- Joins a trailer's brake rod to the link that pulls it.
- Datum: the axis of the joint's pin, with the rod running straight back from it.
- Pin: 12 mm in diameter, hardened, with a head. There are 19.5 mm between its head and its cross pin.
- Link: steel plate, 7.94 mm thick, hooked round the middle of the pin. Its metal reaches up to 28 mm behind the pin's axis as it turns through 85 degrees, and needs free space above and below.
- Rod: threaded M10, its end 38 mm behind the pin; a lock nut follows. The rod's length is set here.
- Pull: 4.6 kN at most; never a push.
- Open to road dirt and spray under the drawbar.
- 300 a year.

The pin's 19.5 mm grip suggests 19.05 mm plate, which makes a square block. Hot-rolled plate may come up to 1 mm over its size, and the pin leaves only 0.45 mm, so plate that measures over 19.4 mm is faced to 19.05 mm. Its 72 mm long outline is laser-cut, with R8 corners at the tip.

A 10.2 mm slot leaves the 7.94 mm link about 1.1 mm each side, so dirt doesn't jam it. The slot runs 34 mm behind the pin, 6 mm past the link's furthest reach, and is open above and below.

Two cheeks of 4.4 mm remain. Beside the 12.1 mm pin hole their section is 2 x 4.4 x 6.95 = 61 mm², and 4,600 / 61 = 75 MPa suits plain S235.

Behind the slot, 26 mm is tapped M10. The rod engages 22 mm of it, which leaves a little thread for setting its length.

CAD program (build123d, mm):

```python
"""Clevis."""

from collections import defaultdict
from math import dist, radians, sin, tan
from build123d import *

CLEVIS_PIN_D = 12
CLEVIS = 19.05
CLEVIS_TIP = 12
CLEVIS_ROOT = -34
CLEVIS_END = -60
CLEVIS_SLOT = 10.2
CLEVIS_HOLE = CLEVIS_PIN_D + 0.1
PITCH = {4: 0.7, 5: 0.8, 6: 1, 8: 1.25, 10: 1.5, 12: 1.75}


def pair(size, middle=0):
    return middle - size, middle + size


CUT = Mode.SUBTRACT


def level(z):
    return Plane.XY.offset(z)


def station(x):
    """y and z; what is drawn here grows toward +x."""
    return Plane.YZ.offset(x)


def run_of(points, radii, closed):
    """Lines from point to point, with an arc of the given radius at each corner."""
    stops = []
    for k, (corner, r) in enumerate(zip(points, radii)):
        if not r:
            stops.append([corner])
            continue
        back, ahead = (points[k - 1] - corner).normalized(), (points[(k + 1) % len(points)] - corner).normalized()
        half = radians(back.get_angle(ahead)) / 2
        stops.append([corner + back * (r / tan(half)), corner + (back + ahead).normalized() * (r / sin(half) - r), corner + ahead * (r / tan(half))])
    edges = []
    for here, there in zip(stops, stops[1:] + stops[:1] * closed):
        if len(here) == 3:
            edges.append(Edge.make_three_point_arc(*here))
        if (there[0] - here[-1]).length > 1e-4:
            edges.append(Edge.make_line(here[-1], there[0]))
    return Wire(edges)


def outline(points, plane=Plane.XY):
    """A closed sketch; a third number rounds that corner."""
    if sum(a[0] * b[1] - a[1] * b[0] for a, b in zip(points, [*points[1:], points[0]])) < 0:
        points = points[::-1]
    return plane * Face(run_of([Vector(p[0], p[1]) for p in points], [p[2] if len(p) > 2 else 0 for p in points], True))


def oblong(u0, u1, v0, v1, r=0, plane=Plane.XY):
    return outline([(u0, v0, r), (u1, v0, r), (u1, v1, r), (u0, v1, r)], plane)


def disc(d, plane=Plane.XY, at=(0, 0), bore=0):
    return plane * Pos(*at) * Face(Wire.make_circle(d / 2), [Wire.make_circle(bore / 2)] if bore else [])


def block(x0, x1, y0, y1, z0, z1, mode=Mode.ADD):
    extrude(oblong(x0, x1, y0, y1, 0, level(z0)), z1 - z0, mode=mode)


def rod(d, start, end, mode=Mode.ADD):
    axis = Vector(end) - Vector(start)
    extrude(disc(d, Plane(start, z_dir=axis)), axis.length, mode=mode)


def pierce(d, points, plane=Plane.XY, reach=30):
    extrude([face for point in points for face in disc(d, plane, point[:2]).faces()], reach, both=True, mode=CUT)


THREADS = defaultdict(list)  # each piece's threads, in its own coordinates


def thread(piece, male, d, pitch, start, end):
    entry = {"male": male, "d": d, "pitch": pitch, "from": [round(v, 3) for v in start], "to": [round(v, 3) for v in end]}
    if all(dist(entry["from"], other["from"]) > 0.1 or other["d"] != d for other in THREADS[piece]):
        THREADS[piece].append(entry)


def clevis_outline():
    half = CLEVIS / 2
    return outline([(-half, CLEVIS_END), (half, CLEVIS_END), (half, CLEVIS_TIP, 8), (-half, CLEVIS_TIP, 8)], station(-half))


with BuildPart() as p:
    extrude(clevis_outline(), CLEVIS)
    block(*pair(CLEVIS_SLOT / 2), *pair(CLEVIS), CLEVIS_ROOT, CLEVIS_TIP, CUT)
    rod(10, (0, 0, CLEVIS_END), (0, 0, CLEVIS_ROOT), CUT)
    thread("Clevis", False, 10, PITCH[10], (0, 0, CLEVIS_END), (0, 0, CLEVIS_ROOT))
    pierce(CLEVIS_HOLE, [(0, 0)], station(0))

result = p.part
```
